- Joins an indicator's column to the base of a bench scale. Datum: base centre, at its underside, 23 mm above the bench; y runs to the rear.
- Base: ends at y = 194, with M6 threads at (±37, 140) and (±37, 176), screwed from below.
- Column: tube 70 x 30 x 1.5 mm, upright, centred at (0, 228), its foot level with the base's underside.
- The weighing pan's skirt reaches y = 201 and ends 12 mm above the datum. It must stay free.
- A 5 mm cable comes down through the base between y = 138 and 176, and must enter the tube from below with a bend radius of 25 mm.
- Load: 50 N forwards or backwards at 497 mm above the bracket, without permanent bend.
- Washed daily; the tube must drain. 2,000 a year.

The skirt hangs down behind the base to 12 mm above the datum, so the bracket is a flat plate that passes under it. The pull makes 50 N x 497 mm = 24.9 N·m.

At the rear screws, the 96 mm width loses two 6.6 mm holes and a 12 mm cable slot, leaving 70.8 mm. In 6 mm plate that gives 58 MPa, well under the 210 MPa yield of 304. In 2.5 mm sheet it would be about 340 MPa.

The slot runs from y = 138 to the column's centre, so the cable lies within the plate's thickness instead of hanging below it. Under the tube it opens into a 60 x 24 mm window, which gives the cable room to bend upwards and lets water out. The plate extends 5 mm behind the tube and 13 mm beside it, for the weld. It is laser-cut, with no folds.

CAD program (FreeCAD, mm):

```python
"""Column bracket. z = 0 is its underside, 6 mm below the brief's datum; x and y are the brief's."""

import FreeCAD as App
import Part
from FreeCAD import Vector

PLATE = 6
CLEAR = {4: 4.5, 6: 6.6}  # clearance holes
CHANNEL_X = 37
DRAIN_R = 5
COLUMN_Y = 228
BRACKET_W, BRACKET_FROM, BRACKET_TO = 96, 130, 248
BRACKET_BOLTS = [(x, y) for x in (-CHANNEL_X, CHANNEL_X) for y in (140, 176)]
DUCT_W = 12
DUCT_FROM = 138
FOOT_WINDOW = (60, 24)


def rounded_plate(size, place, radius):
    """A plate centred on place, with its upright edges rounded."""
    corner = Vector(place[0] - size[0] / 2, place[1] - size[1] / 2, 0)
    plate = Part.makeBox(size[0], size[1], PLATE, corner)
    uprights = [e for e in plate.Edges if e.BoundBox.ZLength > PLATE / 2]
    return plate.makeFillet(radius, uprights)


def window(size, place):
    """A cutter for a rounded window."""
    return rounded_plate(size, place, DRAIN_R)


bracket = rounded_plate(
    (BRACKET_W, BRACKET_TO - BRACKET_FROM), (0, (BRACKET_FROM + BRACKET_TO) / 2), 6
)
for x, y in BRACKET_BOLTS:
    bracket = bracket.cut(Part.makeCylinder(CLEAR[6] / 2, PLATE, Vector(x, y, 0)))
bracket = bracket.cut(window((DUCT_W, COLUMN_Y - DUCT_FROM), (0, (DUCT_FROM + COLUMN_Y) / 2)))
bracket = bracket.cut(window(FOOT_WINDOW, (0, COLUMN_Y)))

result = bracket.removeSplitter()
Part.show(result)
```
